Two of these pads under a robot's nose meet the sprung pins of its charging dock. Each carries 1 A at 15 V.

Heights are from the floor, sideways distances from the pad's centre. The robot's floor is 2 mm thick, from z 11 to z 13, with an opening 15.6 mm across and 18.6 mm fore and aft. The pad's face should stand slightly proud of the underside. A screw boss for a 2.2 mm screw stands 12.6 mm to one side, with its top at z 17.5. A lead is soldered to the pad from inside.

The pin presses up with about 2 N. It may land 5 mm off centre sideways and 8 mm fore and aft. The pads are wiped by dust and mop water every day and must keep a clean surface. The pad goes in from above. We need 100,000 a year.

I stamp it from 0.8 mm brass, which conducts, solders and bends well, and nickel plate it so that damp doesn't tarnish the face.

The pad is 15 × 18 mm. Its bends have an outer radius of 1.6 mm, which leaves 11.8 mm flat across. So the pin finds flat metal at 5 mm sideways and 8 mm fore and aft. The face lies at z 10.2, 0.8 mm proud of the underside.

On one side the strip rises to z 17.5 and ends in an ear with a 2.6 mm hole, on the boss. On the other it turns up into a 4 mm lip. Riser and lip stand in the opening with 0.3 mm of play each, so one screw is enough: the pad can't turn round it.

Under 2 N at its far edge the pad gives by about 0.1 mm. All three bends run across a strip of constant width, so blanking wastes little.

CAD program (FreeCAD, mm):

```python
"""Charging contact. Strip with a short lip turned up at one end and a raised screw ear at the other; built about the middle of its pad."""

import FreeCAD as App
import Part
from FreeCAD import Vector

SMALL_CLEAR = 2.6
CONTACT_SIZE = (15, 18)
CONTACT_T = 0.8
CONTACT_Z = (10.2, 17.5)
CONTACT_SCREW = 12.6
CONTACT_LIP, CONTACT_EAR = 4, 3.5


def rounded(corners, y):
    """Face at y from square corners (x, z, radius); radius 0 leaves the corner sharp."""
    points = [Vector(x, y, z) for x, z, r in corners]
    arcs, ends = [], []
    for i, p in enumerate(points):
        r = corners[i][2]
        if not r:
            arcs.append(None)
            ends.append((p, p))
            continue
        start = p + (points[i - 1] - p).normalize() * r
        end = p + (points[(i + 1) % len(points)] - p).normalize() * r
        centre = start + end - p
        middle = centre + (p - centre).normalize() * r
        arcs.append(Part.Arc(start, middle, end).toShape())
        ends.append((start, end))
    edges = []
    for i, arc in enumerate(arcs):
        if arc:
            edges.append(arc)
        edges.append(Part.LineSegment(ends[i][1], ends[(i + 1) % len(ends)][0]).toShape())
    return Part.Face(Part.Wire(edges))


half, (low, high), t = CONTACT_SIZE[0] / 2, CONTACT_Z, CONTACT_T
section = rounded([
    (-half, low + CONTACT_LIP, 0),
    (-half, low, 2 * t),
    (half, low, 2 * t),
    (half, high, t),
    (CONTACT_SCREW + CONTACT_EAR, high, 0),
    (CONTACT_SCREW + CONTACT_EAR, high + t, 0),
    (half - t, high + t, 2 * t),
    (half - t, low + t, t),
    (t - half, low + t, t),
    (t - half, low + CONTACT_LIP, 0),
], -CONTACT_SIZE[1] / 2)
contact = section.extrude(Vector(0, CONTACT_SIZE[1], 0))
contact = contact.cut(Part.makeCylinder(SMALL_CLEAR / 2, 2, Vector(CONTACT_SCREW, 0, high - 1)))

result = contact
Part.show(result)
```
